A plate is wanted for the motor end of a gantry's cross axis. It closes the body and carries the servo motor on a spacer. Sizes are from the body's middle plane and underside, in mm.

- Body end: 100 wide, walls up to 44, floor 7 thick at the dowels. M4 threads at (±46, 5) and (±46, 36.5); 4 mm dowels, 5 proud, at (±16, 3.7).
- Spacer: 60 square, centred at (0, 30), with a 50 × 3 spigot. Four M5 screws on a 70 circle at 45° come through it and reach 8 past its face.
- A coupling 30 across turns inside the plate; its clamp screws stand out and sweep 32.
- The body's underside is bolted to a flat face, which the plate must not touch.

Motor: 3.8 N m peak, 1.1 kg, centre of mass 60 out from the plate's outer face; the axis is shaken at 24 m/s². Dry, indoors. Quantity: 300 a year, one per gantry.

Screw and motor must share one axis, so the dowel holes and the spigot's seat matter most. The plate is 6061-T6, milled from both sides.

It is 12 mm thick. The 50 mm seat is 4 deep, 1 more than the spigot, so the faces meet first. A 36 mm hole goes on through and leaves 3 mm round the coupling's hubs and 2 mm round its clamp screws. The M5 threads lie outside the seat in the full thickness, which covers the screws' 8 mm.

Two reamed 4 mm holes sit at 3.7 because the pins stand in the body's thin floor. At peak each takes 3.8 N m / 32 mm = 119 N. The body's end lies 12 mm behind the plate's outer face, so shaking adds 1.1 × 24 × 0.072 = 1.9 N m there, which four M4 screws at the walls hold.

The plate starts 0.2 above the underside, clear of the mounting face, and rises to 60, level with the spacer. Its top corners are cut off by 12.

The part in build123d (millimetres):

```python
"""Motor plate."""

import math
from collections import namedtuple
from dataclasses import dataclass
from build123d import *

Y_LENGTH = 644
Z_LENGTH = 344
WIDE, NARROW = 50, 31  # half widths
LID_Y = 26
MOTOR_PLATE_T = 12
PLATE_FOOT = 0.2
PORT_IN, PORT_Z, Z_MOTOR_PORTS = 4, (5, 36.5), (4.5, (4.5, 20))  # M4 screws into the body's walls: distance in from the side, and heights; the third value is for another axis
END_PIN_Y = 16
END_PIN_Z = 3.7
AXIS = 30  # height of motor and screw above the body's underside
FLANGE = 60
PILOT = 50
PILOT_L = 3
BOLT_CIRCLE = 70
MOTOR_SHAFT_L = 30
SPACER_T = 14
COUPLING_ROOM = 36
HUB_L = 11
JAW_GAP = 13
PITCH = {2: 0.4, 3: 0.5, 4: 0.7, 5: 0.8, 6: 1}
CLEAR = {2: 2.4, 3: 3.4, 4: 4.5, 5: 5.5}
COUNTERBORE = {3: 6.2, 4: 8, 5: 9.5}
DRILL_POINT, REAM_STOCK, LEAD_IN = 118, 0.2, 0.5
SLIP = 0.02
Bearing = namedtuple("Bearing", "bore outside width")
B698 = Bearing(8, 19, 6)
B6900 = Bearing(10, 22, 6)
B708, B7001 = Bearing(8, 22, 7), Bearing(12, 28, 8)
Nut = namedtuple("Nut", "d length flange flats flange_t circle screw used oil oil_angle")  # bodies, flanges and hole patterns of SFU1610 and SFU1205


@dataclass(frozen=True)
class ScrewModule:
    name: str
    half: float
    length: float
    axis: float
    d: float
    lead: float
    nut: Nut
    fixed: Bearing
    floating: Bearing
    tail: float
    locknut: float
    rails: tuple
    rail_start: float
    rail_length: float
    blocks: tuple
    block_half: float
    retainer: tuple
    buffer_y: float
    lid_y: float
    mounts: tuple
    pins: tuple
    block_face: float
    plate_t: float
    spacer: float

    @property
    def motor_face(self):
        return self.length + self.plate_t + self.spacer

    @property
    def coupling(self):
        return self.motor_face - MOTOR_SHAFT_L - JAW_GAP - HUB_L

    @property
    def block_t(self):
        return 2 * self.fixed.width + 4

    @property
    def thread_end(self):
        return self.block_face + COLLAR_L + self.locknut + 1


COLLAR_L = 5
Y = ScrewModule("Y", WIDE, Y_LENGTH, AXIS, d=16, lead=10, nut=Nut(28, 47, 48, 40, 10, 38, 5, (0, 45, 135, 180), 30, -30), fixed=B7001, floating=B6900, tail=10, locknut=8,
                rails=(-27, 27), rail_start=20, rail_length=540, blocks=(-25, 25), block_half=32.5, retainer=(19, 9), buffer_y=28.5, lid_y=LID_Y,
                mounts=(42, 182, 322, 462, 612), pins=(112, 532), block_face=591, plate_t=MOTOR_PLATE_T, spacer=SPACER_T)
Z = ScrewModule("Z", NARROW, Z_LENGTH, 36, d=12, lead=5, nut=Nut(22, 27, 42, 30, 8, 32, 4, (45, 135, 225, 315), 19, 0), fixed=B708, floating=B698, tail=6, locknut=6,
                rails=(0,), rail_start=30, rail_length=245, blocks=(-14, 32), block_half=20, retainer=(15.5, 7), buffer_y=-16, lid_y=10,
                mounts=(57, 117), pins=(73, 101), block_face=296, plate_t=18, spacer=0)
AHEAD = (1, 0, 0)
BACK = (-1, 0, 0)
HANG = (Align.CENTER, Align.CENTER, Align.MAX)
BOTH = (-1, 1)
Holes = namedtuple("Holes", "kind d at way depth sink fine", defaults=(0, 0))


def pilot(holes):
    """Diameter and depth of the drill that goes before a tap or a reamer."""
    if holes.kind == "gallery":
        return holes.d, holes.depth
    if holes.kind.startswith("tap"):
        pitch = holes.fine or PITCH[holes.d]
        return holes.d - pitch, holes.depth + 3 * pitch
    return round(holes.d) - REAM_STOCK, holes.depth + (1 if holes.kind.endswith("through") else 0.5)


def cut_holes(table):
    for h in table.values():
        with Locations(*[Plane(at, z_dir=-Vector(h.way)) for at in h.at]):
            Cylinder((CLEAR[h.d] if h.kind.startswith("counter") else h.d) / 2, h.depth, align=HANG, mode=Mode.SUBTRACT)
            if h.kind == "counterbore":
                Cylinder(COUNTERBORE[h.d] / 2, h.sink, align=HANG, mode=Mode.SUBTRACT)
            if h.kind == "countersink":
                Cone(h.d / 2, h.d / 2 + h.sink, h.sink, align=HANG, mode=Mode.SUBTRACT)
            if h.kind.split()[0] in ("seat", "ream"):
                Cone(h.d / 2 - LEAD_IN, h.d / 2 + LEAD_IN, 2 * LEAD_IN, align=HANG, mode=Mode.SUBTRACT)
            if h.kind in ("tap", "ream", "gallery"):
                d, depth = pilot(h)
                Cylinder(d / 2, depth, align=HANG, mode=Mode.SUBTRACT)
                with Locations((0, 0, -depth)):
                    Cone(0, d / 2, d / 2 / math.tan(math.radians(DRILL_POINT / 2)), align=HANG, mode=Mode.SUBTRACT)


def mirrored(side):
    """A whole outline from its right side."""
    return [*side, *[(-a, b) for a, b in reversed(side)]]


def outline(points, plane, radius=0):
    with BuildSketch(plane) as sketch:
        with BuildLine():
            Polyline(*points, close=True)
        make_face()
        if radius:
            fillet(sketch.vertices(), radius)
    return sketch.sketch


def ports(half, x, inset=PORT_IN, heights=PORT_Z):
    return [(x, s * (half - inset), z) for s in BOTH for z in heights]


def end_pins(x):
    return [(x, s * END_PIN_Y, END_PIN_Z) for s in BOTH]


def shouldered(half, bottom, top, corner):
    return mirrored([(half, bottom), (half, top - corner), (half - corner, top)])


REAR_HOLES = {"body": Holes("drill", CLEAR[4], ports(WIDE, MOTOR_PLATE_T), BACK, MOTOR_PLATE_T)}
MOTOR_OUTLINE = {WIDE: shouldered(WIDE, PLATE_FOOT, AXIS + FLANGE / 2, 12), NARROW: shouldered(NARROW, PLATE_FOOT, Z.axis + FLANGE / 2, 2)}
MOTOR_BOLTS = [(a * BOLT_CIRCLE / math.sqrt(8), b * BOLT_CIRCLE / math.sqrt(8)) for a in BOTH for b in BOTH]


def motor_plate_holes(m):
    t = m.plate_t
    return {"coupling": Holes("recess", COUPLING_ROOM, [(t, 0, m.axis)], BACK, t),
            "motor pilot": Holes("seat", PILOT, [(t, 0, m.axis)], BACK, PILOT_L + 1),
            "motor": Holes("tap through", 5, [(t, y, m.axis + z) for y, z in MOTOR_BOLTS], BACK, t),
            "dowels": Holes("ream through", 4 + SLIP, end_pins(t), BACK, t),
            "body": REAR_HOLES["body"] if m is Y else Holes("counterbore", 3, ports(m.half, t, *Z_MOTOR_PORTS), BACK, t, t - 8)}


points = MOTOR_OUTLINE[WIDE]
thickness = Y.plate_t
holes = motor_plate_holes(Y)

with BuildPart() as plate:
    extrude(outline(points, Plane.YZ), thickness, dir=AHEAD)
    cut_holes(holes)

result = plate.part
```
